- The arm that carries wrist and tool down into a mould; 1,400 mm stroke at 3 m/s.
- Datum: centre of the lower end; x toward the rail, z up.
- Rail on the +x face: 23 mm wide, 1,720 mm long from the lower end, M6 every 60 mm. Rows of 12 mm wide switch cams beside it at y ±27.
- Belt clamps, 48 mm wide, lie on the -y face at both ends.
- The head that guides the arm is 423 mm long with its buffers. Add 6 mm of over-run at each end.
- Lower end: two 6 mm dowels at x 19, y ±12, and an end plate. Upper end: a cap that meets a buffer.
- Cable duct on -x at z 250, 615 and 985; chain bracket on +y at x ±18.5, z 1,005 and 1,320.
- Load: 17 kg at the lower end, 1,475 mm below the guide, moved along y at 5 m/s²; swing under 2.5 mm.
- 150 a year.

Stroke, head and over-run add up to 1,400 + 423 + 12 = 1,835 mm. The arm must be light and stiff, with a long true rail seat, so it is a 6063 extrusion of its own, sawn to length.

The section is 50 x 70 mm. 50 mm carries the 48 mm belt clamps, and 70 mm takes the rail with a row of cams on each side. The second moment along y is 883,000 mm⁴, so 85 N swings the end 1.5 mm; the arm's own mass and its flexing between the guide blocks add about 0.5 mm.

Metal sits where screws need it: 12 mm under the rail, 13 mm square lumps in the far corners for the end screws, and 4 to 6 mm elsewhere. The arm weighs 8.2 kg.

The rail's side is extruded with 1 mm of stock. Seats and a 3 mm shoulder are milled in one holding, and the rail is pushed against the shoulder. The upper end has a fifth screw, at the corner that the buffer lifts.

CAD program (CadQuery, mm):

```python
"""Vertical arm."""

import cadquery as cq

LEAD_IN = 0.5
PITCH = {4: 0.7, 5: 0.8, 6: 1}
VERTICAL_RANGE = (-1200, 200)
LIMIT_TRIP = 2
RAIL_PITCH = 60
RAIL_W = 23
SHOULDER_H, SHOULDER_W, SEAT_STOCK = 3, 5.5, 1  # the edge that a rail is pushed against on an extrusion, and what is milled off the arm
ARM_BOTTOM, ARM_L, ARM_W, ARM_D, ARM_CORNER = 265, 1835, 50, 70, 4
ARM_WALL, ARM_BACK_WALL, ARM_LAND = 4, 6, 12
ARM_PORTS = [(x, y) for x in (-18.5, 18.5) for y in (-28.5, 28.5)]
CAP_HOLES = ARM_PORTS + [(ARM_PORTS[2][0], -15.5)]  # two screws hold the corner that the buffer lifts
ARM_DOWELS = [(19, -12), (19, 12)]  # they go through the lower end plate into the wrist
ARM_RAIL_L = 1720
DUCT_SCREWS = (250, 615, 985)
CAM_HOLE_INSET = 12
CAM = {"Switch cam": (60, 2), "Arm cam": (240, 2)}  # length, screws
CAM_LEAD = LIMIT_TRIP + CAM["Switch cam"][0] / 2
TRIPS = (VERTICAL_RANGE[1] + CAM_LEAD, VERTICAL_RANGE[0] - CAM_LEAD)
LIFT_SWITCHES = [(-27, 595), (27, 610), (27, 640), (-27, 655)]  # limit, arm up, home, limit
ARM_CAM_Z = 235


def tap(body, plane, points, size, depth):
    """A blind thread, drilled three pitches deeper."""
    pitch = PITCH[size]
    return (
        body.copyWorkplane(plane)
        .pushPoints(points)
        .hole(size, depth)
        .pushPoints(points)
        .hole(size - pitch, depth + 3 * pitch)
    )


def rail_holes(length):
    count = int((length - 16) // RAIL_PITCH) + 1
    return [(k - (count - 1) / 2) * RAIL_PITCH for k in range(count)]


def cam_holes(piece):
    length, count = CAM[piece]
    return [(length - 2 * CAM_HOLE_INSET) * (k / (count - 1) - 0.5) for k in range(count)]


LIFT_CAMS = [(y, z - ARM_BOTTOM - trip) for (y, z), trip in zip(LIFT_SWITCHES[::3], TRIPS)]
CAMS = {"Switch cam": LIFT_CAMS, "Arm cam": [(LIFT_SWITCHES[1][0], ARM_CAM_Z)]}
CAM_FEET = [(y, z + h) for piece, places in CAMS.items() for y, z in places for h in cam_holes(piece)]
CHAIN_BRACKET_HOLES = [(z, x) for x, _ in ARM_PORTS[::2] for z in (1005, 1320)]

edge = -RAIL_W / 2


def arm_extrusion():
    """As it is extruded, with stock on the rail's side."""
    side, face, land = ARM_W / 2, ARM_D / 2, ARM_LAND
    half = [
        (side - land, face - ARM_WALL),
        (land + 1 - side, face - ARM_WALL),
        (land + 1 - side, face - land - 1),
        (ARM_BACK_WALL - side, face - land - 1),
    ]
    raw, top = side + SEAT_STOCK, side + SHOULDER_H
    low, high = edge - SHOULDER_W - SEAT_STOCK, edge + SEAT_STOCK
    outside = (
        cq.Workplane("XY")
        .polyline([(-side, face), (-side, -face), (raw, -face), (raw, low), (top, low), (top, high), (raw, high), (raw, face)])
        .close()
        .extrude(ARM_L)
        .edges("|Z").edges(">Y or <Y").edges(">X")
        .fillet(2)
        .edges("|Z").edges("<X")
        .fillet(ARM_CORNER)
    )
    inside = (
        cq.Workplane("XY")
        .polyline(half + [(x, -y) for x, y in half[::-1]])
        .close()
        .extrude(ARM_L)
        .edges("|Z")
        .fillet(2)
    )
    return outside.cut(inside)


arm = arm_extrusion()
for low, high in ((edge, ARM_D / 2), (-ARM_D / 2, edge - SHOULDER_W)):  # the seats for rail and cams, to each side of the shoulder
    arm = arm.cut(
        cq.Workplane("XY", origin=(ARM_W / 2, low, 0)).box(SHOULDER_H, high - low, ARM_L, centered=False)
    )

front = cq.Workplane("YZ", origin=(ARM_W / 2, 0, 0))
back = cq.Workplane("ZY", origin=(-ARM_W / 2, 0, 0))
flank = cq.Workplane("ZX", origin=(0, ARM_D / 2, 0))
upper_end = cq.Workplane("XY", origin=(0, 0, ARM_L))
lower_end = cq.Workplane("YX")

arm = (
    arm.copyWorkplane(front)
    .pushPoints([(0, ARM_RAIL_L / 2 + h) for h in rail_holes(ARM_RAIL_L)])
    .hole(6, ARM_LAND)
)
arm = tap(arm, front, CAM_FEET, 4, 8)
arm = arm.copyWorkplane(back).pushPoints([(z, 0) for z in DUCT_SCREWS]).hole(4, ARM_BACK_WALL)
arm = tap(arm, flank, CHAIN_BRACKET_HOLES, 5, 8)
arm = tap(arm, upper_end, CAP_HOLES, 6, 22)
arm = tap(arm, lower_end, [(y, x) for x, y in ARM_PORTS], 6, 22)
# H7 bores with a lead-in
arm = (
    arm.copyWorkplane(lower_end)
    .pushPoints([(y, x) for x, y in ARM_DOWELS])
    .cskHole(6, 6 + 2 * LEAD_IN, 90, 14)
)

result = arm
```
